A drone's thin plastic canopy is held at three points above a flat frame plate. Design the bracket for these points; 600 are needed a year.

Datum: the plate's top, midway between two upright M3 studs that stand 8 mm apart. Outward is toward the canopy's wall.
- The canopy wall is 1.6 mm thick and leans inward 41° from the vertical.
- Its 3.4 mm screw hole is centred, on the outer surface, 12.7 mm outward and 15 mm up. An M3 screw goes in from outside, square to the wall.
- Nobody can reach inside once the canopy is on.
- The canopy should drop into place without forcing.
- The nuts on the studs are tightened from above.
- A hand may push on the wall with 20 N at the screw.

The bracket is a flat foot with a tab that leans back over it at the wall's 41°. It is laser-cut from 1.5 mm 5052-H32 and bent once, past square.

A 20 N push acts 18.4 mm up the tab, so the bend sees 0.37 N m. On a 16 mm wide strip that is about 61 MPa, well inside what the sheet bears.

The sheet is too thin for a useful M3 thread, and a loose nut can't be held behind the canopy. So the tab has a 4.2 mm hole for a clinch nut, drilled after bending. Its outer face lies 1.7 mm inside the canopy's outer surface: the wall plus 0.1 mm of play.

The foot is 28 mm long, with its two holes 23.5 mm from the heel. The tab's tip reaches only about 17 mm inward, so a socket can come straight down on the nuts.

The part in CadQuery (millimetres):

```python
"""Canopy bracket. A foot along +y and a tab that leans in over it, under the canopy's wall.

The origin lies on the plate's top at the heel's sharp corner, before it is rounded. The brief's datum is at (0, 23.5, 0), and outward is -y.
"""

import math
import cadquery as cq

SHEET = 2
FRAME_T = SHEET
M3_CLEAR = 3.4
ARM_Z = 145
DECK_GAP = 26
UPPER_Z = ARM_Z + DECK_GAP / 2
DECK_Z = UPPER_Z + FRAME_T
CANOPY_WALL = 1.6
SIDE_LEAN = 41
CANOPY_SCREW_Z = 175
BRACKET_T, BRACKET_W, BRACKET_FOOT, BRACKET_BOLT, BRACKET_END = 1.5, 16, 28, (23.5, 4), 5
CANOPY_NUT = dict(thread=3, body=6.3, high=1.5, shank=4.2)  # self-clinching
BRACKET_INSET = CANOPY_WALL + 0.1  # the formed shell drops over its brackets with a little play


def point(frame, x=0.0, y=0.0, z=0.0):
    return frame.toWorldCoords((x, y, z)).toTuple()


BRACKET_RISE = (CANOPY_SCREW_Z - DECK_Z - BRACKET_INSET * math.sin(math.radians(SIDE_LEAN))) / math.cos(math.radians(SIDE_LEAN))

tab = cq.Plane(
    origin=(0, 0, 0),
    xDir=(1, 0, 0),
    normal=(0, -math.cos(math.radians(SIDE_LEAN)), math.sin(math.radians(SIDE_LEAN))),
)
tip, under = point(tab, 0, BRACKET_RISE + BRACKET_END)[1:], point(tab, 0, BRACKET_RISE + BRACKET_END, -BRACKET_T)[1:]
heel = (BRACKET_T / math.tan(math.radians(90 - SIDE_LEAN) / 2), BRACKET_T)

bracket = (
    cq.Workplane("YZ", origin=(-BRACKET_W / 2, 0, 0))
    .polyline([(0, 0), (BRACKET_FOOT, 0), (BRACKET_FOOT, BRACKET_T), heel, under, tip])
    .close()
    .extrude(BRACKET_W)
    .edges(cq.selectors.NearestToPointSelector((0, *heel)))
    .fillet(BRACKET_T)
    .edges(cq.selectors.NearestToPointSelector((0, 0, 0)))
    .fillet(2 * BRACKET_T)
)
bracket = (
    bracket.copyWorkplane(cq.Workplane("XY"))
    .pushPoints([(k * BRACKET_BOLT[1], BRACKET_BOLT[0]) for k in (-1, 1)])
    .circle(M3_CLEAR / 2)
    .cutBlind(BRACKET_T)
)
bracket = (
    bracket.copyWorkplane(cq.Workplane(tab))
    .pushPoints([(0, BRACKET_RISE)])
    .circle(CANOPY_NUT["shank"] / 2)
    .cutBlind(-2 * BRACKET_T)
)

result = bracket
```
